- Top of a drone motor's rotor: it joins magnet ring, shaft and propeller. 3000 rpm, 47 N thrust, 1.9 N m at peak.
- Datum: the motor's mounting face, z up along its axis.
- Magnet ring: 87 mm bore, 91 mm outside, top at z = 19.5, bonded on.
- Shaft: 17.06 mm seat, pressed in from above; its 18 mm head, 1.4 mm thick, must lie below the propeller's face.
- Propeller: flat hub, 32 mm across, at z = 36; four M3 screws on a 23 mm circle, reaching 5.5 mm in.
- Standing parts below: windings 81 mm across up to z = 16.5; bearing column 28 mm across up to z = 21.
- The windings need cooling air, and rain must be able to run off.
- 1,200 a year.

Everything here must run true to the shaft, so the bell is turned from 6061 bar, and only the pockets, vents and screw holes are milled.

The hub is 30 mm across and rises to z = 36. It holds the shaft in a 17 mm seat 8.5 mm long, with 0.06 mm of press, under a counterbore 1.5 mm deep for the head. Four M3 threads, 6.5 mm deep, stand round it. Underneath is a recess 32.4 mm across.

From hub to rim a solid cone would be heavy. I cut 30 pockets down to a 0.9 mm floor and leave 30 ribs, 1.1 mm wide, which run out to the rim and stiffen it. They also move air, drawn through 30 vents of 4 mm over the windings.

A spigot of 86.95 mm, 2.5 mm long, centres the magnet ring for bonding. Tumbling breaks the ribs' edges before anodising.

CAD program (CadQuery, mm):

```python
"""Motor bell. Its ribs draw air through the windings and out by the vents. With shaft and magnet ring it is balanced to 3 g mm, by putty inside its skirt."""

import math
import cadquery as cq

PITCH = {2: 0.4, 2.5: 0.45, 3: 0.5, 4: 0.7, 6.35: 0.706, 8: 1.25, 12: 1}  # 6.35 is the 1/4-36 of an SMA socket
MOTOR_D = 91
RING_BORE = 87
RING_TO = 19.5
BELL_UNDER, BELL_FLOOR, BELL_RIM, BELL_CONE, BELL_SEAT = 21.5, 22.4, 24, 29, 36
BELL_RECESS_D, BELL_RECESS = 32.4, 26
BELL_HUB, BELL_RIBS, RIB_W, RIB_ROOT_R, RIB_TIP_R, RIB_CORNER = 30, 30, 1.1, 17.5, MOTOR_D / 2 + 1.5, 1.3
VENT_D, VENT_R = 4, 39
SHAFT_SEAT = 17
SHAFT_HEAD = 18
SHAFT_HEAD_T = 1.5
PROP_SCREW_R = 11.5
PROP_SCREWS = [45, 135, 225, 315]
PROP_TAP = (6.5, 8)


def around(radius, angles):
    return [(radius * math.cos(math.radians(a)), radius * math.sin(math.radians(a))) for a in angles]


def turned(outside, inside):
    """A round piece from its half section. Both contours are (diameter, position) and run the same way."""
    points = [(d / 2, at) for d, at in outside + inside[::-1]]
    return cq.Workplane("XZ").polyline(points).close().revolve(360, (0, 0, 0), (0, 1, 0))


def tapped(d, thread, depth):
    """A blind tapped hole toward -z, with its drill's point."""
    core = d - PITCH[d]
    return turned([(d, 0), (d, -thread), (core, -thread), (core, -depth)], [(0, 0), (0, -depth - 0.3 * core)])


BELL_SPIGOT, BELL_LIP = RING_BORE - 0.05, RING_TO - 2.5
BELL_OUT = [(BELL_HUB - 0.6, BELL_SEAT), (BELL_HUB, BELL_SEAT - 0.3), (BELL_HUB, BELL_CONE), (MOTOR_D - 1.6, BELL_RIM), (MOTOR_D, BELL_RIM - 0.8), (MOTOR_D, RING_TO), (BELL_SPIGOT, RING_TO), (BELL_SPIGOT, BELL_LIP + 0.3), (BELL_SPIGOT - 0.6, BELL_LIP)]
BELL_IN = [(SHAFT_HEAD + 0.2, BELL_SEAT), (SHAFT_HEAD + 0.2, BELL_SEAT - SHAFT_HEAD_T), (SHAFT_SEAT, BELL_SEAT - SHAFT_HEAD_T), (SHAFT_SEAT, BELL_RECESS), (BELL_RECESS_D, BELL_RECESS), (BELL_RECESS_D, BELL_UNDER),
           (RING_BORE - 2.4, BELL_UNDER), (RING_BORE - 2.4, BELL_LIP)]


def bell_pocket():
    """The room between two ribs, which run out to the rim."""
    half = math.pi / BELL_RIBS
    apex = RIB_W / 2 / math.sin(half)
    wedge = [(RIB_ROOT_R, (RIB_ROOT_R - apex) * math.tan(half)), (RIB_TIP_R, (RIB_TIP_R - apex) * math.tan(half))]
    points = [(x, -y) for x, y in wedge] + wedge[::-1]
    plan = cq.Sketch().polygon(points + points[:1]).vertices().fillet(RIB_CORNER)
    return cq.Workplane("XY", origin=(0, 0, BELL_FLOOR)).placeSketch(plan).extrude(BELL_SEAT)


pocket = bell_pocket().val()
prop_hole = tapped(3, *PROP_TAP).val()

result = (
    turned(BELL_OUT, BELL_IN)
    .copyWorkplane(cq.Workplane("XY"))
    .polarArray(0, 0, 360, BELL_RIBS)
    .cutEach(lambda loc: pocket.moved(loc), True)
    .copyWorkplane(cq.Workplane("XY"))
    .polarArray(VENT_R, 0, 360, BELL_RIBS)
    .circle(VENT_D / 2)
    .cutBlind(BELL_SEAT)
    .copyWorkplane(cq.Workplane("XY", origin=(0, 0, BELL_SEAT)))
    .pushPoints(around(PROP_SCREW_R, PROP_SCREWS))
    .cutEach(lambda loc: prop_hole.moved(loc), True)
)
```
